This cover closes a window-cleaning robot that works in sun and spray, and carries its handling strap, which can pull outward with 50 N. The datum is the centre of the chassis rim, z outward. The chassis opening is 240 mm square with 8 mm corners; its screw seats lie at z −8, at (±112, ±71) and (0, ±58.5). Fan air leaves along both x sides within y ±53. A 15.9 mm filler neck ends at (70, −78), z 8.5, with a 3 mm foam ring on its shoulder at z 4.4; its plug, 42 × 23 mm, is centred on (79, −78). End blocks 46 mm wide sit at z 3 along x = 0, screwed at (±13, 86.5), (±13, −84) and (±16, 114); the strap between them lies at z 11. A cap is screwed on at (±10.5, −112), round an 8 mm cable sleeve at (0, −112), and a 4.2 mm button stem slides at (0, 104). The yearly need is 30,000.

Sunlight rules out plain ABS, so the cover is moulded in ASA with a roof of about 2 mm. Everything on it draws along z, which keeps the mould to two plates.

A lip of 239.2 mm enters the chassis by 2 mm, with 0.4 mm of play a side. The skirt stops 3 mm above the rim. Where the air leaves, the lip is cut away and that gap becomes the outlet.

A channel 54 mm wide at its floor, at z 3, takes blocks and strap. Raised seats hold the strap at z 11 at one end and 10.6 at the other. Six bosses reach down to the chassis seats, so these screws come from below and none shows on top. Two of them stand under the channel, close to where the strap pulls.

The plug's recess is 45 × 24 mm, with the extra length at one end for a fingernail. Its underside at z 6.5 squeezes the foam ring from 3 to 2.1 mm, which keeps spilt water out.

The part in CadQuery (millimetres):

```python
"""Cover. Here z = 0 is the glass under the robot, 58 mm below the chassis rim, so the brief's z 0 is z 58."""

import cadquery as cq

DRAFT = 0.6  # moulded walls lean by this angle
WALL = 2
PILOT, CLEAR, BOSS_D = 2.4, 3.2, 6.4
CORNER_R = 10
RIM = 58
SKIRT, EAVES, CROWN, FACE = 61, 67.5, 73.5, 74
COVER_HALF, LIP_HALF = 121.5, 119.6
VENT_HALF = 53
CHANNEL = [(27, SKIRT), (28, 69), (33, 74.5)]
BAND_W = 46
STRAP_Z = 69
BUTTON_BLOCK_Y = 80
CABLE_BLOCK_Y = -77.5
STRAP_POSTS = [(s * 13, y) for y in (BUTTON_BLOCK_Y + 6.5, CABLE_BLOCK_Y - 6.5) for s in (1, -1)]
BLOCK_POSTS = [(16, 114), (-16, 114)]
CAP_SCREWS, TETHER_Y = [(10.5, -112), (-10.5, -112)], -112
BUTTON_Y = 104
BUTTON_TRAVEL = 1
PLUG, PLUG_SIZE, PLUG_FLOOR, NECK, NECK_D = (79, -78), (42, 23), 66.5, (70, -78), 12
NAIL_GAP = 2
COVER_SCREWS, WELL_TOP = [(sx * 112, sy * 71) for sx in (1, -1) for sy in (1, -1)] + [(0, 58.5), (0, -58.5)], 50


def level(z):
    return cq.Workplane("XY", origin=(0, 0, z))


def square(half, r, a, b):
    """A rounded square block from level a to level b; it narrows by the draft."""
    sketch = cq.Sketch().rect(2 * half, 2 * half).vertices().fillet(r)
    return level(a).placeSketch(sketch).extrude(b - a, taper=DRAFT)


def discs(d, points, a, b, draft=DRAFT):
    return level(a).pushPoints(points).circle(d / 2).extrude(b - a, taper=draft)


def holes(d, points, a, b):
    return discs(d, points, a, b, 0)


BUTTON_GUIDE = FACE - WALL - BUTTON_TRAVEL - 0.6  # the button bottoms on its switch before it meets this


def crown(drop=0):
    over = 1.1
    edge = CROWN - (CROWN - EAVES) * over ** 2 - drop
    return (
        cq.Workplane("XZ", origin=(0, 130, 0))
        .moveTo(-COVER_HALF * over, 0)
        .lineTo(-COVER_HALF * over, edge)
        .threePointArc((0, CROWN - drop), (COVER_HALF * over, edge))
        .lineTo(COVER_HALF * over, 0)
        .close()
        .extrude(260)
    )


def channel(out=0):
    (x0, z0), (x1, z1), (x2, z2) = CHANNEL
    half = [(x0 + out, z0 - out), (x1 + out, z1 - out * 0.4), (x2 + out * 1.4, z2), (x2 + out * 1.4 + 1, z2 + 5)]
    points = half + [(-x, z) for x, z in half[::-1]]
    return cq.Workplane("XZ", origin=(0, 130, 0)).polyline(points).close().extrude(260)


def plug_recess(floor, out=0):
    return (
        level(FACE)
        .center(PLUG[0] + NAIL_GAP / 2, PLUG[1])
        .slot2D(PLUG_SIZE[0] + 1 + NAIL_GAP + 2 * out, PLUG_SIZE[1] + 1 + 2 * out)
        .extrude(floor - FACE, taper=DRAFT)
    )


def cover_room(wall):
    return (
        square(LIP_HALF + 0.2 - wall, CORNER_R - 2.2 - wall, WELL_TOP - 5, FACE + 2)
        .intersect(crown(wall))
        .cut(channel(wall))
        .cut(plug_recess(PLUG_FLOOR - wall, wall))
    )


def make_cover():
    under = SKIRT - WALL
    cover = (
        square(COVER_HALF, CORNER_R - 0.5, SKIRT, FACE + 2)
        .intersect(crown())
        .faces(">Z")
        .edges()
        .fillet(2.5)
        .union(square(LIP_HALF, CORNER_R - 2.4, SKIRT, RIM - 2))
        .cut(cover_room(WALL))
        .cut(channel())
    )
    vents = (
        level(RIM - 3)
        .pushPoints([(LIP_HALF, 0), (-LIP_HALF, 0)])
        .rect(10, 2 * VENT_HALF)
        .extrude(SKIRT - (RIM - 3), taper=3)
    )
    cover = (
        cover.cut(vents)
        .cut(plug_recess(PLUG_FLOOR))
        .cut(holes(NECK_D + 4.6, [NECK], PLUG_FLOOR - 3, PLUG_FLOOR))
    )
    # screw bosses, their pilot holes cored down to the floor
    for screws, root, floor in (
        (COVER_SCREWS[:4], EAVES - 0.3, EAVES - 2),
        (COVER_SCREWS[4:], under + 0.5, under),
    ):
        cover = cover.union(discs(BOSS_D, screws, root, WELL_TOP)).cut(discs(PILOT, screws, WELL_TOP, floor))
    # under the band: seats of the strap, the button's guide, the tether's way
    for posts, y, top in (
        (STRAP_POSTS[:2], BUTTON_BLOCK_Y + 1, STRAP_Z),
        (STRAP_POSTS[2:], CABLE_BLOCK_Y - 1, STRAP_Z - 0.4),
    ):
        rib = level(SKIRT).center(0, y).rect(BAND_W - 5, 1.8).extrude(top - SKIRT, taper=DRAFT)
        cover = cover.union(discs(10, posts, SKIRT, top)).union(rib)
    return (
        cover.cut(discs(BOSS_D + 0.4, STRAP_POSTS, STRAP_Z, SKIRT))
        .cut(holes(CLEAR, STRAP_POSTS + BLOCK_POSTS, under, SKIRT))
        .union(discs(7, [(0, BUTTON_Y)], SKIRT, BUTTON_GUIDE))
        .cut(discs(4.4, [(0, BUTTON_Y)], FACE - WALL, under))
        .union(discs(BOSS_D, CAP_SCREWS, under + 0.5, under - 6))
        .cut(discs(PILOT, CAP_SCREWS, SKIRT, under - 6))
        .cut(holes(8.2, [(0, TETHER_Y)], under, SKIRT))
    )


result = make_cover()
```
